Fingers slip on greasy scissor handles, and a hard edge hurts under a 150 N squeeze. This part cushions one handle of a pair of kitchen scissors. Origin at the pivot, y toward the tip, x outward to this handle.

- It sits on a polypropylene core, centred in thickness, with a loop opening of about 64 x 28 mm. The core is about 5.7 mm thick beside the fingers, and its flank there is at x = 10.5.
- A hard rim, up to x = 6.6 along the finger bar and round the loop's outside, stands 10 mm thick at y = -16, growing to 12 mm at y = -121. Finish flush with it.
- The core has a 3 mm through hole at (22, -46) and 2 mm holes at (7.8, -87). The blade's steel tang runs inside the core, from z = 0 at mid-thickness to z = 2. Its edge, at x = 7.8, lies bare in the 2 mm holes, so leave room for it there.
- Fingers press toward the centre line around y = -82.
- Leave at least 50 x 20 mm clear for three fingers.
- It must not peel in daily dishwashing.
- Yearly need: 400,000.

A thermoplastic elastomer is soft, holds when greasy, and comes in grades that bond to polypropylene. It is injected as a second shot round the core, so there is nothing to glue. The material also runs through the core's 3 mm hole and ties the skins on the two faces together.

The thickness goes where the force is. On the finger side the lining swells to about 3.9 mm; on the opposite side of the loop it is about 1.4 mm. The opening stays 60 x 22.5 mm at its narrowest. The pad's edges are rounded over 7 mm, so the fingers meet no corner.

Three cross grooves, 3.5 mm wide, 0.4 mm deep and 10.2 mm apart, are centred near y = -81 to give the fingers more hold. They run round the pad from one face to the other, so both mould halves draw off them. The faces end flush at the hard rim.

The model, in FreeCAD:

```python
"""Grip."""

from math import cos, radians, sin, tan
import FreeCAD as App
import Part
from FreeCAD import Vector

TIP_Y, END_Y = 88.8, -121.2
BLADE_T = 2
PIVOT_D = 7  # ground after hardening
BACK = [(-0.9, 88.2), (-3.2, 80), (-5.1, 72), (-6.6, 64), (-8.2, 52), (-9.5, 40), (-11.1, 20), (-12.1, -3)]
EDGE = [(4, 12.3), (3.2, 15.5), (3.7, 20), (4.5, 27), (4.5, 38), (4.5, 50), (3.9, 64), (2.6, 76), (0.8, 88)]
HEEL = [(9.8, 6.6), (6.3, 9.2)]
EDGE_STOCK = 0.2
JAW_CENTRE, JAW_R, TOOTH_H = (-12.5, -42.3), 17, 1.4  # nut and cap gripper
TEETH, TOOTH_STEP, TOOTH_R = 7, 10, 0.6
THROAT = [(-12.3, -10.2, 11), (-0.2, -17.6, 4), (0.5, -21.4, 2), (2.6, -23.4, 1.7), (0, -26.1, 1.3), (1.7, -28.3, 1.3), (-0.4, -31.7, 1.2)]
TANG_Y = -100
TANG = [(3.5, -56.5, 5), (3.7, TANG_Y, 1.6), (7.3, TANG_Y, 1.6), (9, -56, 8), (20, -42, 6), (12.3, -23, 10)]
SHOULDER = [(11.9, 2.8, 12)]
ANCHORS, ANCHOR_D = [(11, -33), (13, -41.5)], 3.5  # holes that key the frame to the tang
HORN_Y, BAR_X, PAD_W = -16.2, 2, 7
HANDLE_T = (10, 12)  # at the horn and at the end
OUTLINE = [
    (BAR_X, -66, 2.8), (BAR_X, -73, 2.8), (BAR_X, -90, 2.8), (BAR_X, -99, 2.8), (BAR_X, -108, 2.8), (3.6, -112.5, 2.8), (10.7, -118, 2.8),
    (22.5, END_Y, 2.8), (30.8, -118, 2.6), (35.9, -110, 2.6), (40.5, -98, 2.6), (42.9, -82, 2.6), (40.5, -66, 2.6), (35, -54, 2.6),
    (27.8, -44, 2.8), (20.9, -34, 2.8), (16.6, -26, 2.4), (15, -21, 1.5), (14.1, -17.2, 0.7), (13, HORN_Y, 0.6), (11.7, -17, 0.8),
    (8.2, -21.5, 1.3), (4.9, -27, 1.4), (3.9, -29.6, 1.8), (4.8, -32, 2.2), (6.8, -36, 2.7), (7.8, -42, 2.8), (6.8, -48, 2.8),
    (4.2, -53, 2.8), (2.4, -55.5, 2.6), (BAR_X, -59, 2.8)]
LOOP = [
    (35.7, -72, 2.6), (36.8, -82, 2.6), (35.2, -94, 2.6), (31.8, -104, 2.6), (28, -110, 2.8), (22, -112.3, 3), (15.8, -110, 3.2),
    (12.2, -103.5, 4), (13.2, -95, 5.5), (14.3, -82, PAD_W), (13.5, -69, 6), (12.6, -61, 4.5), (15.3, -54.5, 3.4), (21.5, -51.7, 3),
    (27, -54, 2.8), (32.4, -62, 2.6)]
ROUNDING = [(0, 0), (0.03, 0.27), (0.12, 0.52), (0.28, 0.73), (0.48, 0.87), (0.73, 0.96), (1, 1)]  # shares of the edge's width and of the half thickness
STOP_Y = -81.4
SEAM_X = 6.6
SEAM = [
    (SEAM_X, -99), (SEAM_X, -88), (SEAM_X, -77), (SEAM_X, -66), (SEAM_X, -60), (7, -57.6), (8.1, -56), (11.1, -50), (12.6, -41), (11.9, -32),
    (13.4, -26), (16, -23.2), (21, -23), (35, -41), (35, -48), (32.5, -49.7), (31.1, -50.9), (31.7, -53), (34.7, -58), (38.3, -66),
    (40.5, -81), (39.1, -94), (35.1, -106), (30, -113.8), (22, -117), (15, -115.8), (8.9, -112), (6.9, -109.6), (SEAM_X, -106)]
SEAM_DRAFT = 0.5
LOOP_JOIN, SEAM_JOIN = 9, 12  # points where these closed surfaces join up: in the middle groove and clear of the handle
LOOP_OVERRUN, SEAM_OVERRUN = 0.1, 2  # past the handle's faces
CORE_T, CORE_INSET = (7, 4.8), (0.55, 0.75)  # the frame under the grip
CORE_FLARE = 0.05  # it is this much thicker for each mm out from the bar, as the loop's outer side has no steel in it
BLEND = [(33.2, -51.6), (32.4, -50.4), (31.5, -50), (30.6, -49.3), (29.4, -48), (27.5, -45.9), (25.4, -44.4), (24.2, -45.6), (27.5, -49.3), (31.3, -52.8)]
BLEND_T, BLEND_W = 7.2, 0.7  # its thickness and the width of its rounded edge
KEY_AT, KEY_D = (22, -46), 3  # a hole that cores out the frame's neck and keys the grip
PIN_AT, PIN_D = (7.8, -87), 2  # where two pins of the mould hold the tang against the melt; the grip fills their holes
GROOVES, GROOVE_PITCH, GROOVE_X = 3, 10.2, (7.2, 17)
GROOVE_W, GROOVE_DEPTH, GROOVE_R = 3.5, 0.4, 1.2


def between(pair, share):
    return pair[0] + (pair[1] - pair[0]) * share


def jaw():
    """Roots and tips of the gripper's teeth, evenly spaced on an arc."""
    corners = []
    for i in range(2 * TEETH):
        r, a = JAW_R + TOOTH_H * (i % 2 == 0), radians((TEETH - i) * TOOTH_STEP / 2)
        corners.append((JAW_CENTRE[0] + r * cos(a), JAW_CENTRE[1] + r * sin(a), TOOTH_R))
    return corners


def spline(points):
    curve = Part.BSplineCurve()
    curve.interpolate([Vector(x, y, 0) for x, y in points])
    return curve.toShape()


def blank():
    """The stamped shape of both blades."""
    corners = THROAT + jaw() + TANG + SHOULDER
    edge = HEEL + [(x + EDGE_STOCK, y) for x, y in EDGE]
    points = [Vector(p[0], p[1], 0) for p in [BACK[-1], *corners, edge[0]]]
    edges = [spline(BACK)]
    last = points[0]
    for before, corner, after, (_, _, r) in zip(points, points[1:], points[2:], corners):
        back, ahead = (before - corner).normalize(), (after - corner).normalize()
        half = back.getAngle(ahead) / 2
        start = corner + back * (r / tan(half))
        middle = corner + (back + ahead).normalize() * (r / sin(half) - r)
        end = corner + ahead * (r / tan(half))
        edges += [Part.LineSegment(last, start).toShape(), Part.Arc(start, middle, end).toShape()]
        last = end
    edges.append(Part.LineSegment(last, points[-1]).toShape())
    edges.append(spline(edge))
    edges.append(Part.Arc(Vector(*edge[-1], 0), Vector(0, TIP_Y, 0), Vector(*BACK[0], 0)).toShape())
    plate = Part.Face(Part.Wire(edges)).extrude(Vector(0, 0, BLADE_T))
    holes = [Part.makeCylinder(PIVOT_D / 2, BLADE_T)]
    holes += [Part.makeCylinder(ANCHOR_D / 2, BLADE_T, Vector(x, y, 0)) for x, y in ANCHORS]
    return plate.cut(holes)


def rounded(rows, thickness, inset=(0, 1), flare=0, join=0):
    """A tapering slab with rounded edges. inset: where the rounding starts and ends, as shares of each row's width; flare: its taper along x; join: the row where its side joins up."""
    points = [Vector(x, y, 0) for x, y, _ in rows]
    chords = [b - a for a, b in zip(points, points[1:] + points[:1])]
    directions = [Vector(chord).normalize() for chord in chords]
    inward = [Vector(0, 0, 1).cross(directions[i - 1] + directions[i]).normalize() * row[2] for i, row in enumerate(rows)]
    spacing = [0.0]
    for chord in chords:
        spacing.append(spacing[-1] + chord.Length)
    sections = []
    for across, up in [(a, -u) for a, u in ROUNDING[:0:-1]] + ROUNDING:
        plan = [p + n * between(inset, across) for p, n in zip(points, inward)]
        ring = [Vector(p.x, p.y, up * (between(thickness, (p.y - HORN_Y) / (END_Y - HORN_Y)) + flare * (p.x - SEAM_X)) / 2) for p in plan]
        curve = Part.BSplineCurve()
        curve.interpolate(Points=ring, PeriodicFlag=True, Parameters=spacing)
        if join:
            curve.setOrigin(join + 1)
        sections.append(Part.Wire([curve.toShape()]))
    return Part.makeLoft(sections, True, False, False, 8)


def handle(thickness=HANDLE_T, inset=(0, 1), flare=0, join=0):
    """The form of the whole handle, or of a layer inside it."""
    form = rounded(OUTLINE, thickness, inset, flare)
    return form.cut(rounded(LOOP, [t + LOOP_OVERRUN for t in thickness], inset, flare, join))


def soft_zone():
    """All that lies inside the seam and outside the frame's core."""
    zone = rounded([(x, y, SEAM_DRAFT) for x, y in SEAM], [t + SEAM_OVERRUN for t in HANDLE_T], join=SEAM_JOIN)
    blend = rounded([(x, y, BLEND_W) for x, y in BLEND], (BLEND_T, BLEND_T))
    height = min(HANDLE_T)
    key = Part.makeCylinder(KEY_D / 2, height, Vector(*KEY_AT, -height / 2))
    pin = Part.makeCylinder(PIN_D / 2, height, Vector(*PIN_AT, -height / 2))
    return zone.cut(handle(CORE_T, CORE_INSET, CORE_FLARE)).cut(blend).fuse(key).fuse(pin)


def grooves():
    """What the cross grooves take out of the finger pad."""
    floor = handle(tuple(t - 2 * GROOVE_DEPTH for t in HANDLE_T), (GROOVE_DEPTH / PAD_W, 1))
    height = 2 * max(HANDLE_T)
    bars = []
    for i in range(GROOVES):
        y = STOP_Y + (i - (GROOVES - 1) / 2) * GROOVE_PITCH
        bar = Part.makeBox(GROOVE_X[1] - GROOVE_X[0], GROOVE_W, height, Vector(GROOVE_X[0], y - GROOVE_W / 2, -height / 2))
        upright = [e for e in bar.Edges if abs(e.Vertexes[0].Z - e.Vertexes[-1].Z) > height / 2]
        bars.append(bar.makeFillet(GROOVE_R, upright))
    return Part.makeCompound(bars).cut(floor)


result = handle(join=LOOP_JOIN).common(soft_zone()).cut(grooves()).cut(blank())
Part.show(result)
```
